- Terminal bar for branch wires in a 225 A breaker panel; one stands upright on each side and either may carry the full current.
- 42 wires to a bar, 14 to 4 AWG, each clamped by its own screw from the front. Wires enter from the side.
- Datum: the lower link screw, on the bar's centre line. Further link screws at 600 and 616 mm above it. All are 1/4-20, from the front.
- The bar snaps into a plastic channel 14.4 mm wide, under barbs 18.1 mm above the channel's floor.
- Snap arms, 11 mm long with their windows, are centred 92.8 mm above the datum and every 76.2 mm from there, seven in all. No wire can enter there.
- A kerb 3 mm high runs along the wire side.
- Total: 20,000 bars a year.

The channel and barbs fix a 14 x 18 mm section. I saw it 639 mm long from aluminium 6101-T6 bar, drill and tap it in two set-ups, and tin it.

Wires go into 6.5 mm cross holes, which take 4 AWG. Their centres are 6.5 mm above the underside, so the holes begin at 3.25 mm and clear the kerb. A 1/4-28 thread meets each hole from the front, with 3.8 mm of metal on each side.

Holes are 10 mm apart, which leaves 3.5 mm between them. Six fit between two snap arms, and seven such groups make 42.

At a wire hole the section is 252 - 91 - 52 = 109 mm². With 225 A that is 2.1 A/mm², below the 2.35 I allow in aluminium.

Both bars have all three link holes, so one part serves left and right.

The part in FreeCAD (millimetres):

```python
"""Neutral bar: y runs up it, and z to the front from its underside. The datum, the lower link screw, is at x = 0, y = 70."""

import FreeCAD as App
import Part
from FreeCAD import Vector

QUARTER = (6.35, 1.27)
QUARTER_FINE = (6.35, 0.907)
PITCH, ROWS, ROW_0 = 25.4, 21, 112  # 1 in plug-in breakers
ROW_Z = [ROW_0 + (k + 0.5) * PITCH for k in range(ROWS)]
MODULE_Z = ROW_Z[1::3]
BAR_TO = 697
NEUTRAL_W = 14
NEUTRAL_H = 18
NEUTRAL_FROM = 58
WIRE_HOLE = 6.5
WIRE_UP = 6.5
WIRE_PITCH, WIRES = 10, 6  # holes between two snap arms: a neutral and an earth wire for each space
WIRE_Z = [z - PITCH + (k - (WIRES - 1) / 2) * WIRE_PITCH for z in MODULE_Z for k in range(WIRES)]
TIE_Z = 70
PLATE_SCREWS_Z = (670, 686)

bar = Part.makeBox(NEUTRAL_W, BAR_TO - NEUTRAL_FROM, NEUTRAL_H, Vector(-NEUTRAL_W / 2, NEUTRAL_FROM, 0))

wire_holes = [
    Part.makeCylinder(WIRE_HOLE / 2, NEUTRAL_W, Vector(NEUTRAL_W / 2, y, WIRE_UP), Vector(-1, 0, 0))
    for y in WIRE_Z
]
clamp_holes = [Part.makeCylinder(QUARTER_FINE[0] / 2, NEUTRAL_H, Vector(0, y, WIRE_UP)) for y in WIRE_Z]
screw_holes = [
    Part.makeCylinder(QUARTER[0] / 2, NEUTRAL_H + 2, Vector(0, y, -1))
    for y in (TIE_Z, *PLATE_SCREWS_Z)
]
bar = bar.cut(wire_holes).cut(clamp_holes).cut(screw_holes)

result = bar
Part.show(result)
```
